This wheel drives one rubber-like track of a pool cleaner and is itself driven from inside by a gear. Distances y run outward from the robot's centre plane. It turns at 29 rpm on a fixed HDPE bush, 26.4 in diameter at y 155.5 and tapering 0.6° a side to y 186, where a disc of 32.4 diameter retains it. The driving gear has 16 teeth of module 1.5 and 20°, lies 43.5 off the wheel's axis and spans y 165.1 to 173. Another gear on the same bush ends at y 163.5. The track's inner face runs at radius 64.5; its inner teeth are 3 high at 10.24 pitch, from y 166.3 to 185, and the track must not wander outward off them. Torque is 1.3 N m, with peaks of 3.4, in gritty chlorinated water. Yearly need: 40,000.

A driver inside the rim calls for an internal gear: 74 teeth, since (74 − 16) × 1.5 / 2 = 43.5 mm. The outside is a sprocket of 40 teeth for the track, with a 2.5 mm flange outboard that holds the track's teeth in line. At the 3.4 N m peak the ring's teeth carry 3.4 / 0.0555 = 61 N.

Sprocket, ring gear and bearing are one acetal moulding, which slides on the bush without grease and needs no joint. The core forms the sprocket, the ring and the bore; the cavity forms the outboard face with its eight ribs.

The bore follows the bush's taper with 0.3 mm of play. The hub is 21.7 long and starts 0.6 mm clear of the neighbouring gear. The web is 2.5 thick with eight 20 mm holes. Small cores under the sprocket's teeth, 9.5 deep from the inboard face, keep the plastic beside the ring gear from becoming thick. Further out, each tooth is solid with the rim, nearly 5 mm thick, and may hide a small void. That does no harm: if one tooth took the track's whole peak pull, 3.4 / 0.0645 = 53 N, on 9 mm of its length, its 5.2 mm root would see only about 4 MPa.

The model, in FreeCAD:

```python
"""Drive wheel. z points outboard, and z = 0 lies at y 166."""

import FreeCAD as App
import Part
from FreeCAD import Vector
from math import acos, cos, degrees, pi, radians, sin, tan

SIDES = (-1, 1)
WALL = 2.5
FINE_DRAFT = 0.6
BELT_R = 64.5
WHEEL_TEETH = 40
BELT_TOOTH_H = 3
WHEEL_Y, WHEEL_W, FLANGE_T = 166, 22, 2.5
MODULE = 1.5
BACKLASH = 0.3
FACE = 8
Z_RING = 74
SEAT_Y, BUSH_FLANGE, GEAR_Y, AXLE_END_Y = 154, 1.5, 155.8, 186
BUSH_D = 26.4
RUN_PLAY = 0.3
ORIGIN, Z_AXIS = Vector(0, 0, 0), Vector(0, 0, 1)


def peg(d, z0, z1, draft=FINE_DRAFT):
    """A round post or hole, d across at z0, that narrows toward z1 by the draft."""
    tall = abs(z1 - z0)
    return Part.makeCone(d / 2, d / 2 - tall * tan(radians(draft)), tall, Vector(0, 0, z0), Vector(0, 0, z1 - z0))


def rib(x0, x1, z0, z1, t=1.8):
    """A drafted blade along x from x0 to x1, t thick at its root z0."""
    less = (z1 - z0) * tan(radians(FINE_DRAFT))
    blade = Part.makeWedge(x0, z0, -t / 2, -t / 2 + less, x0 + less,
                           x1, z1, t / 2, t / 2 - less, x1 - less)
    return blade.rotated(ORIGIN, Vector(1, 0, 0), 90)


def polar(r, angle, z=0):
    return Vector(r * cos(radians(angle)), r * sin(radians(angle)), z)


def gear_face(teeth, addendum=1.0, dedendum=1.25, thinning=BACKLASH / 2):
    """Involute teeth of 20 degrees, one of them centred on x."""
    pitch = MODULE * teeth / 2
    base, tip, root = pitch * cos(radians(20)), pitch + addendum * MODULE, pitch - dedendum * MODULE

    def half_angle(r):
        press = acos(base / r)
        return degrees((pi * MODULE / 2 - thinning) / (2 * pitch) + tan(radians(20)) - radians(20) - tan(press) + press)

    edges = []
    flank = [root, root + 0.4 * (tip - root), tip]
    for k in range(teeth):
        at = 360 * k / teeth
        up, down = ([polar(r, at + way * half_angle(r)) for r in flank] for way in SIDES)
        next_foot = polar(root, at + 360 / teeth - half_angle(root))
        edges += [Part.Arc(*up).toShape(),
                  Part.LineSegment(up[2], down[2]).toShape(),
                  Part.Arc(*down[::-1]).toShape(),
                  Part.LineSegment(down[0], next_foot).toShape()]
    return Part.Face(Part.Wire(edges))


WEB_Z = FACE
HUB_END = AXLE_END_Y - WHEEL_Y - 0.2


def bush_r(y):
    """The wheel bush tapers by its draft, and the bores that run on it likewise."""
    return BUSH_D / 2 - (y - SEAT_Y - BUSH_FLANGE) * tan(radians(FINE_DRAFT))


def wheel(hub_start):
    """A sprocket for the track's inner teeth, with a flange outboard."""
    top, rim = WHEEL_W - FLANGE_T, BELT_R - BELT_TOOTH_H - 0.3

    def sprocket(z):
        less = (top - z) * tan(radians(FINE_DRAFT))
        shape = ((rim - less, -2.6 + less), (BELT_R - 0.02 - less, -1.7 + less), (BELT_R - 0.02 - less, 1.7 - less), (rim - less, 2.6 - less))
        points = [polar(r, 360 * k / WHEEL_TEETH + degrees(w / r), z) for k in range(WHEEL_TEETH) for r, w in shape]
        return Part.makePolygon(points + points[:1])

    mouth, bore, web = bush_r(WHEEL_Y + hub_start) + RUN_PLAY / 2, bush_r(WHEEL_Y + HUB_END) + RUN_PLAY / 2, (WEB_Z, WEB_Z + WALL)
    part = Part.makeLoft([sprocket(0), sprocket(top)], True, True)
    part = part.fuse(Part.makeCylinder(BELT_R - 0.2, FLANGE_T, Vector(0, 0, top))).removeSplitter()
    part = part.cut([peg(2 * rim - 4.4, 0, web[0]), peg(2 * rim - 3.8, WHEEL_W, web[1])])
    part = part.fuse([peg(BUSH_D + 5.2, web[0], hub_start), peg(BUSH_D + 5, web[1], HUB_END)]).removeSplitter()

    blade = rib(bore + 1, rim - 1, web[1], HUB_END - 2, 2)
    part = part.fuse([blade.rotated(ORIGIN, Z_AXIS, 45 * k) for k in range(8)]).removeSplitter()

    hole = peg(20, web[0] - 1, web[1] + 1)
    part = part.cut([hole.translated(polar(38, 22.5 + 45 * k)) for k in range(8)])

    lead_in = Part.makeCone(mouth + 0.5, mouth, 0.5, Vector(0, 0, hub_start))
    running = Part.makeCone(mouth, bore, HUB_END - hub_start - 0.5, Vector(0, 0, hub_start + 0.5))
    return part.cut([lead_in, running])


part = wheel(GEAR_Y + FACE + 0.3 - WHEEL_Y)

# the ring gear; a gap is centred on x
ring = Part.makeCylinder(BELT_R - BELT_TOOTH_H - 1.5, WEB_Z)
ring = ring.cut(gear_face(Z_RING, 1.25, 0.8, -BACKLASH / 2).extrude(Vector(0, 0, WEB_Z)))
part = part.fuse(ring).removeSplitter()

# cores under the sprocket's teeth
core = peg(2.2, 0, WEB_Z + 1.5)
part = part.cut([core.translated(polar(BELT_R - BELT_TOOTH_H - 0.6, 360 * k / WHEEL_TEETH)) for k in range(WHEEL_TEETH)])

result = part
Part.show(result)
```
